Seven door latches on an outdoor generator each need a tongue that turns behind a fixed lip and holds the door shut. Datum: the handle's axis, where it meets the tongue.

- The handle ends in an 8 mm square, 7.5 mm long, in front of a 22 mm shoulder. An M6 screw in its end holds the tongue on.
- The lip's rear face is level with the shoulder when the door is fully home. Its edge lies 26 to 70 mm from the axis, depending on the latch.
- The nearest wall beyond a lip is 90 mm from the axis.
- The handle turns 90°, on some latches clockwise and on others anticlockwise.
- The door starts up to 3 mm short of home, held off by its foam seal. Turning the handle must draw it in.
- Pull on the closed door: 300 N at one tongue.
- Rain and no grease; 2,800 a year.

Reach comes first. The tongue must pass a lip edge at 70 mm and stay short of a wall at 90 mm. At 82 mm it overlaps the worst lip by 12 mm, and its corners clear the wall by 7 mm as it turns.

To draw the door in, the face toward the lip is bevelled along both long edges, 3 mm deep at 22°. With both flanks bevelled, one part serves either direction of turning. As drawn, though, the tongue can't draw in a door that is 3 mm short. It reaches a lip at 70 mm with its rounded end corner first, where the bevel is only 2.2 mm deep, and strikes the lip's edge. Before it is made, the bevels must become 5 mm deep at 30°, which gives 3.8 mm at that corner.

The pull acts about 76 mm from the axis: 300 N x 76 mm = 22.8 N m. The weakest section is through the square hole, where 34 mm of width less 8.2 mm, 8 mm thick and less the bevels, leaves a modulus of about 200 mm³. That gives 115 N/mm², and stainless steel 304 yields above 200. The 5 mm bevels leave about 160 mm³ and so 142 N/mm², which still holds.

Stainless needs no coating, which the sliding lip would scrape off. The blank is laser-cut from 8 mm plate with its square hole, the bevels are ground, and tumbling takes off the burrs. The 8 mm thickness stands 0.5 mm proud of the square, so the screw clamps the tongue.

CAD program (FreeCAD, mm):

```python
"""Latch tongue. Ramps along both flanks draw the door onto its seal."""

from math import radians, tan

import FreeCAD as App
import Part
from FreeCAD import Vector

SIDES = (-1, 1)
CAM_T = 8
CAM_W, CAM_L, CAM_RAMP, CAM_RAMP_ANGLE = 34, 82, 3, 22


def make_latch_cam_blank():
    blank = Part.makeBox(CAM_W, CAM_T, CAM_L + CAM_W / 2, Vector(-CAM_W / 2, 0, -CAM_W / 2))
    corners = [e for e in blank.Edges if e.BoundBox.YLength > CAM_T / 2]
    blank = blank.makeFillet(6, corners)
    return blank.cut(Part.makeBox(8.2, CAM_T + 2, 8.2, Vector(-4.1, -1, -4.1)))


ramp_width = CAM_RAMP / tan(radians(CAM_RAMP_ANGLE))
land = CAM_W / 2 - ramp_width
cam = make_latch_cam_blank()
for s in SIDES:
    # The ramp's slope carries on past the flank and both ends
    outer = s * (land + 2 * ramp_width)
    start = -CAM_W / 2 - 1
    profile = Part.makePolygon([
        Vector(s * land, 0, start),
        Vector(outer, 0, start),
        Vector(outer, 2 * CAM_RAMP, start),
        Vector(s * land, 0, start),
    ])
    cam = cam.cut(Part.Face(profile).extrude(Vector(0, 0, CAM_L + 1 - start)))

result = cam.removeSplitter()
Part.show(result)
```
